Two flat decks in a survey drone must be held 44 mm apart, face to face, by six of these parts, 240 a year. Each deck is 2.5 mm thick and has a 4.5 mm hole on the part's axis, through which an M4 screw comes from outside. The screws reach between 7.5 and 9 mm past the deck's inner face. If the aircraft is snatched up by its handle with 400 N, each part may carry a sixth of that, 67 N, in tension. When the drone is packed, a sliding arm passes by, and its nearest screw head comes within 5.9 mm of the axis. The parts sit inside the closed hull, out of the rain.

A round pillar with a thread in each end meets this with the fewest operations: 8 mm bar in 6061, faced to 44 mm, chamfered and tapped.

The diameter lies between two limits. An M4 thread wants some wall, and 8 mm leaves 2 mm all round. The passing screw head allows a radius below 5.9 mm, and a 4 mm radius keeps 1.9 mm clear. Strength does not decide: 67 N on the 37.7 mm² round the thread is under 2 MPa.

Each thread is 12 mm deep with 2 mm of drill run below it, so the longest screw, 9 mm in, cannot bottom before it clamps. The middle 16 mm stays solid. Both ends are alike, so the pillar can go in either way up. The 0.4 mm chamfers keep burrs off the decks, where they would spoil the spacing.

CAD program (CadQuery, mm):

```python
"""Deck standoff."""

import cadquery as cq

LEAD_IN = 0.4
WALL = 2
CANOPY_TOP = 108
UPSTAND_TOP = 82
DECK_IN, DECK_T = 22, 2.5
DECK_OUT = DECK_IN + DECK_T
PILLAR_D, PILLAR_THREAD = 8, 12
TRAY_T = 1.5


def tapped(body, face, d, depth):
    """Blind tapped holes: the thread, and the tap drill's run below it."""
    return body.faces(face).workplane().cboreHole(TAP_DRILL[d], d, depth, depth + TAP_RUN)


TAP_DRILL, TAP_RUN = {3: 2.5, 4: 3.3, 5: 4.2, 6: 5}, 2
FRAME_Z = CANOPY_TOP - WALL - TRAY_T  # used only for the canopy pillar's length, not for this part
PILLAR_LENGTHS = {"Deck standoff": 2 * DECK_IN, "Shell pillar": UPSTAND_TOP - WALL - DECK_OUT, "Canopy pillar": FRAME_Z - DECK_OUT}
length = PILLAR_LENGTHS["Deck standoff"]

pillar = cq.Workplane("XY").circle(PILLAR_D / 2).extrude(length).edges("%CIRCLE").chamfer(LEAD_IN)
for end in (">Z", "<Z"):
    pillar = tapped(pillar, end, 4, PILLAR_THREAD)

result = pillar
```
